An outdoor transformer carries its rating plate on the front of a round, oil-filled tank, 660 mm across outside, and needs something to hold that plate flat. The plate's back lies 345 mm from the tank's axis, centred 305 mm above the underside of the tank's skid, and is held by four rivets in 3.3 mm holes on a 118 mm square. No rivet may pierce the tank; the only loads are the plate's own weight, wind and shaking on rough roads, and 400 are made a year.

A flat plate can't lie on a round tank, and rivets through the wall would leak. I therefore set a shallow U in front of the wall: one 130 x 130 mm face with two legs, laser-cut and bent from 1.9 mm S235. The loads are too small to call for more, and the steel is painted with the tank.

The legs reach 21 mm back from the face. There their inner edges meet the tank, and the gap of 0.4 mm at the outer edges is closed by the weld. Where the tank comes nearest, 13 mm stay free behind the face for the rivets' tails. Top and bottom are open, so rain drains away.

The rivet holes end only about 0.5 mm from the bends. Cut in the flat sheet they would be pulled out of round, so they are drilled after bending.

CAD program (FreeCAD, mm):

```python
"""Nameplate bracket. The origin is the middle of the face's front, on which the plate lies; z points away from the tank, y up."""

import math
import FreeCAD as App
import Part
from FreeCAD import Vector

TANK_R = 330
PLATE_W = 130
PLATE_T = 1.9
PLATE_AT = 345
PLATE_HOLE_PITCH = 118
PLATE_HOLE_D = 3.3


def wall_bracket(width, at, thickness, pad=0):
    """The section of a U whose face lies on v = 0 and whose legs end on the tank, or on a pad that thick."""
    outer = width / 2
    inner = outer - thickness
    foot = math.sqrt((TANK_R + pad) ** 2 - inner ** 2) - at
    points = [
        (-outer, foot), (-outer, 0), (outer, 0), (outer, foot),
        (inner, foot), (inner, -thickness), (-inner, -thickness), (-inner, foot),
    ]
    points.append(points[0])
    return Part.Face(Part.makePolygon([Vector(u, 0, v) for u, v in points]))


def bend_edges(shape, z):
    """The two edges along Y at height z where the face meets the legs."""
    return [e for e in shape.Edges
            if abs(e.CenterOfMass.z - z) < 1e-4 and abs(e.CenterOfMass.x) > 1]


section = wall_bracket(PLATE_W, PLATE_AT, PLATE_T)
section.translate(Vector(0, -PLATE_W / 2, 0))
bracket = section.extrude(Vector(0, PLATE_W, 0))

# Inside radius of one thickness, outside radius of two
bracket = bracket.makeFillet(PLATE_T, bend_edges(bracket, -PLATE_T))
bracket = bracket.makeFillet(2 * PLATE_T, bend_edges(bracket, 0))

holes = [
    Part.makeCylinder(PLATE_HOLE_D / 2, 3 * PLATE_T, Vector(x, y, -2 * PLATE_T))
    for x in (-PLATE_HOLE_PITCH / 2, PLATE_HOLE_PITCH / 2)
    for y in (-PLATE_HOLE_PITCH / 2, PLATE_HOLE_PITCH / 2)
]
bracket = bracket.cut(holes)

result = bracket
Part.show(result)
```
